- Needed: 400 a year, two for each robot.
- Job: one of two fixed pivots, in line, on which a heavy spring cylinder swings between two ears of a casting.
- Datum: the ear's machined outer face, 96 mm across. Distances run inward.
- Ear: 40 mm bore from 0 to 40. Four M8 threads, 17 deep, in the outer face on a 68 mm circle at 45°.
- Cylinder: a composite bush, 40.04 mm bore, from 42.5 to 72.5. A moving spring starts at 86.
- Load: the cylinder pulls with up to 28.8 kN, shared equally by both pins. It swings about 23° either way from level.
- The pin must not turn in the ear. It goes in from outside, with the cylinder already in place.
- Workshop dust; no regular greasing.

Each pin carries 14.4 kN. The bush's middle is 17.5 mm from the ear's inner face, so bending there is 14,400 × 17.5 / 6,283 mm³ = 40 MPa. Strength is ample at 40 mm, and the bush sets that diameter anyway: 14,400 / (40 × 29.5) = 12 MPa on its liner.

I turn it from tempered 42CrMo4 bar, which gives the bush a harder surface to run on than mild steel. At 39.98 mm one diameter suits both the ear and the bush, so it is turned in one pass. The pin is 72 mm long. It fills the bush to within half a millimetre and stays 14 mm off the spring.

A flange, 88 across and 10 thick, lies within the ear's face. Four 9 mm holes take its screws, which keep the pin from turning or creeping out.

The part in build123d (millimetres):

```python
"""Trunnion pin. The ear's outer face is at z = 0, and inward is -z."""

import math
from dataclasses import dataclass
from build123d import *

PITCH = {3: 0.5, 4: 0.7, 5: 0.8, 6: 1, 8: 1.25, 10: 1.5, 12: 1.75, 16: 2, 20: 2.5}  # ISO 261 coarse
CLEAR = {3: 3.4, 4: 4.5, 5: 5.5, 6: 6.6, 8: 9, 10: 11, 12: 13.5, 16: 17.5, 20: 22}  # ISO 273 medium
SLIP = 0.02  # off a spigot that slides into its pilot bore (h7)
LEAD_IN = 0.5  # chamfer on turned edges
RAMP_SLOPE = 1 / 3


def way(name):
    """The unit vector of "+X", "-Y" and so on."""
    return Vector(*[(-1 if name[0] == "-" else 1) * (k == name[-1]) for k in "XYZ"])


def spot(axis, level, u=0, v=0):
    """The point at a level along an axis; u and v are the other two coordinates, in the order x, y, z."""
    return Vector({"X": (level, u, v), "Y": (u, level, v), "Z": (u, v, level)}[axis[-1]])


def facing(out, level, at=(0, 0), x=None):
    """The place whose z points along out."""
    return Plane(spot(out, level, *at), x_dir=way(x or ("+Y" if out[-1] == "X" else "+X")), z_dir=way(out)).location


def polar(r, angle, centre=(0, 0)):
    return centre[0] + r * math.cos(math.radians(angle)), centre[1] + r * math.sin(math.radians(angle))


def ring(count, circle, start=0, centre=(0, 0)):
    return tuple(polar(circle / 2, start + 360 * k / count, centre) for k in range(count))


@dataclass(frozen=True)
class Holes:
    """A pattern of like holes in the face that looks along out. A tapped hole's depth is that of its thread."""

    out: str
    level: float
    spots: tuple
    d: float
    depth: float
    kind: str = "drilled"
    through: bool = True
    seat: tuple = (0, 0)  # counterbore: diameter, depth
    fine: float = 0

    @property
    def pitch(self):
        return self.fine or PITCH[self.d]

    @property
    def core(self):
        return round(self.d - self.pitch + 0.001, 1)

    def places(self, lift=0):
        return [facing(self.out, self.level, at) * Pos(0, 0, lift) for at in self.spots]


def clear(out, level, spots, size, depth, seat=(0, 0)):
    return Holes(out, level, spots, CLEAR[size], depth, seat=seat)


@dataclass(frozen=True)
class Turned:
    """A round piece along z: from start, each step is (diameter, z at its end) or (diameter, z, chamfer at that end)."""

    start: float
    outside: tuple
    inside: tuple = ()
    ramp: tuple = (0, 0, 0)  # the edge that a seal passes: diameter, z, length of its lead-in

    @property
    def end(self):
        return self.outside[-1][1]

    @property
    def bores(self):
        return [step[0] for step in self.inside]

    def edge(self, d, z, size=LEAD_IN):
        """The depth and length of an edge's chamfer."""
        return (RAMP_SLOPE * self.ramp[2], self.ramp[2]) if (round(d), z) == self.ramp[:2] else (size, size)

    def profile(self, inner=False):
        """The corners (r, z) of the outside or the bore, with the lead-in chamfers."""
        steps, side = (self.inside, -1) if inner else (self.outside, 1)
        points, z = [], self.start
        for k, (d, to, *edge) in enumerate(steps):
            r, near, far = d / 2, self.edge(d, z), self.edge(d, to, *edge)
            first = d and (k == 0 or side * (d - steps[k - 1][0]) > 0)
            last = d and (k == len(steps) - 1 or side * (d - steps[k + 1][0]) > 0)
            points += [(r - side * near[0], z), (r, z + near[1])] if first else [(r, z)]
            points += [(r, to - far[1]), (r - side * far[0], to)] if last else [(r, to)]
            z = to
        return points or [(0, self.start), (0, self.end)]


EAR_THICK = 40
PIN_D = 40
TRUNNION_PIN = Turned(-EAR_THICK - 32, ((PIN_D - SLIP, 0), (88, 10)))
TRUNNION_BOLTS = clear("+Z", TRUNNION_PIN.end, ring(4, 68, 45), 8, TRUNNION_PIN.end)


def outline(corners):
    """A sketch through (u, v) or (u, v, radius) corners."""
    with BuildSketch(mode=Mode.PRIVATE) as sketch:
        turning = sum(a[0] * b[1] - a[1] * b[0] for a, b in zip(corners, [*corners[1:], corners[0]]))
        Polygon(*[c[:2] for c in (corners if turning > 0 else corners[::-1])], align=None)
        for u, v, radius in [c for c in corners if len(c) > 2]:
            fillet(sketch.vertices().sort_by_distance((u, v, 0))[0], radius)
    return sketch.sketch


def spin(corners, axis="Z", at=(0, 0), mode=Mode.ADD):
    """Revolves (r, level) corners about an axis."""
    return revolve(facing(axis, 0, at) * (Plane.XZ * outline(corners)), Axis(spot(axis, 0, *at), way(axis)), mode=mode)


def turn(size):
    return spin(size.profile() + size.profile(inner=True)[::-1])


def drill(*patterns):
    """Cuts hole patterns. Under a blind thread the tap drill runs on for three pitches."""
    for holes in patterns:
        steps = [holes.seat] * bool(holes.seat[0]) + [(holes.d, holes.depth)]
        if holes.kind == "tapped" and not holes.through:
            steps.append((holes.core, holes.depth + 3 * holes.pitch))
        if holes.kind == "reamed" and not holes.through:
            steps[-1] = (holes.d, holes.depth + 0.8)
        corners, z = [(0, 0)], 0
        for d, depth in steps:
            corners, z = corners + [(d / 2, z), (d / 2, -depth)], -depth
        tool = spin(corners + [(0, z)], mode=Mode.PRIVATE)
        add([place * tool for place in holes.places()], mode=Mode.SUBTRACT)


def turned(size, *patterns):
    with BuildPart() as piece:
        turn(size)
        drill(*patterns)
    return piece.part


result = turned(TRUNNION_PIN, TRUNNION_BOLTS)
```
